- Top end of a swinging aircraft leg: it joins the leg's tube to its pivot and takes the push of two links.
- Datum: the pivot axis, which is level. Distances run down the leg.
- Pivot: an M5 screw between two cheeks 48 mm apart, with 10 mm spacers, 16.9 mm long, on either side of this piece.
- Links: one on each side, with inner faces 15.4 mm from the middle. They turn on a 5 mm steel pin, 45 mm down the leg and parallel to the pivot, which must sit tight in this piece.
- Leg tube: carbon fibre, 25 mm outside, starting 26 mm down; the same pin passes through it.
- Hard landing: 600 N on the pin, 480 N at the pivot, and 15.5 N m of bending at the pin.
- The leg swings 75°, outdoors.
- 3,000 a year.

The tube is round and the links leave 30.8 mm between them, so this is a turned piece, 30 mm across, in 6061 aluminium. That leaves 0.4 mm beside each link. It is anodised, because bare aluminium corrodes against a carbon tube in the wet.

The tube enters a 25.06 mm bore, 36 mm deep. Its floor has a 14 mm relief in the middle. Round the bore the wall is 2.5 mm, and the pin bears on it with 300 / (5 × 2.47) = 24 MPa per side. Bending there is 15,500 / 1,360 mm³ = 11 MPa, without counting the tube inside.

Above the tube the body tapers to 18 mm. Two milled flats make it 14 mm wide at the pivot, which leaves 0.1 mm of play at each spacer.

Both cross holes are reamed in a jig, so they are parallel and the links run true. The pivot hole is 5.03 mm to turn on its screw. The pin's hole is 4.98 mm for a press fit.

CAD program (build123d, mm):

```python
"""Leg holder."""

import math
from collections import namedtuple
from build123d import *

PITCH = {2: 0.4, 2.5: 0.45, 3: 0.5, 4: 0.7, 5: 0.8}
tube_d = 25
link_pin = 45
holder_r, holder_seat, holder_end, holder_flat, holder_relief = 15, 26, 62, 7, 14


def level(z):
    return Plane.XY.offset(z)


def outline(points, plane=Plane.XY):
    """A face through corners (x, y) or (x, y, radius)."""
    if sum(a[0] * b[1] - b[0] * a[1] for a, b in zip(points, [*points[1:], points[0]])) < 0:
        points = points[::-1]
    corners, ends = [Vector(*p[:2]) for p in points], []
    for k, (p, at) in enumerate(zip(points, corners)):
        back, on = (corners[k - 1] - at).normalized(), (corners[(k + 1) % len(points)] - at).normalized()
        half, r = math.radians(back.get_angle(on)) / 2, p[2] if len(p) > 2 else 0
        ends.append((at + back * (r / math.tan(half)), at + (back + on).normalized() * (r / math.sin(half) - r), at + on * (r / math.tan(half))) if r else (at,))
    edges = []
    for this, following in zip(ends, ends[1:] + ends[:1]):
        if len(this) == 3:
            edges.append(Edge.make_three_point_arc(*this))
        if (this[-1] - following[0]).length > 1e-6:
            edges.append(Edge.make_line(this[-1], following[0]))
    face = Face(Wire(edges))
    return plane * (face if face.normal_at().Z > 0 else -face)


def oblong(x0, x1, y0, y1, r=0, plane=Plane.XY):
    return outline([(x0, y0, r), (x1, y0, r), (x1, y1, r), (x0, y1, r)], plane)


def pad(sketch, amount, draft=0, mode=Mode.ADD):
    """Extrudes each face along its normal; with draft, the sides lean in from the face."""
    solids = []
    for face in sketch if isinstance(sketch, list) else sketch.faces():
        normal = face.normal_at() * math.copysign(1, amount)
        solid = Solid.extrude(face, normal * abs(amount))
        sides = [f for f in solid.faces() if abs(f.normal_at().dot(normal)) < 0.5]
        solids.append(solid.draft(sides, Plane(face.center(), z_dir=normal), draft) if draft else solid)
    add(solids, mode=mode)


def pocket(face, amount, draft=0):
    pad(face, amount, draft, Mode.SUBTRACT)


def turned(profile, plane=Plane.XY, mode=Mode.ADD):
    """Revolves corners (radius, z) about the plane's z."""
    return revolve(outline(profile, Plane(plane.origin, x_dir=plane.x_dir, z_dir=-plane.y_dir)), Axis(plane.origin, plane.z_dir), mode=mode)


Bore = namedtuple("Bore", "at along d depth kind", defaults=["plain"])  # kind: plain, reamed, dowel (blind, reamed), floor (flat-ended), tapped (through) or blind (tapped)
RUN_OUT = 1.6


def drill(holes):
    """Cuts each hole from its mouth. A blind thread has its core hole and the drill's point beyond it."""
    for hole in holes:
        r, profile = hole.d / 2, [(0, hole.depth)]
        if hole.kind == "blind":
            core = (hole.d - PITCH[hole.d]) / 2
            profile = [(core, hole.depth), (core, hole.depth + RUN_OUT), (0, hole.depth + RUN_OUT + 0.6 * core)]
        if hole.kind == "dowel":
            profile = [(r - 0.1, hole.depth), (r - 0.1, hole.depth + 0.5), (0, hole.depth + 0.5 + 0.6 * (r - 0.1))]
        turned([(0, 0), (r, 0), (r, hole.depth), *profile], Plane(hole.at, z_dir=hole.along), Mode.SUBTRACT)


holder_profile = [(0, -8), (8, -8), (9, -7), (9, 12), (holder_r, holder_seat - 4), (holder_r, holder_end - 0.6), (holder_r - 0.6, holder_end), (tube_d / 2 + 0.55, holder_end), (tube_d / 2 + 0.03, holder_end - 0.5), (tube_d / 2 + 0.03, holder_seat),
                  (holder_relief / 2, holder_seat), (holder_relief / 2, holder_seat - 2), (0, holder_seat - 2)]
holder_holes = [Bore((0, holder_flat, 0), (0, -1, 0), 5.03, 2 * holder_flat, "reamed"), Bore((0, holder_r, link_pin), (0, -1, 0), 4.98, 2 * holder_r, "reamed")]
holder_flat_len = 17

with BuildPart() as holder:
    turned(holder_profile)
    pocket([oblong(-12, 12, s * holder_flat, s * 12, plane=level(-8)) for s in (-1, 1)], holder_flat_len)
    drill(holder_holes)

result = holder.part
```
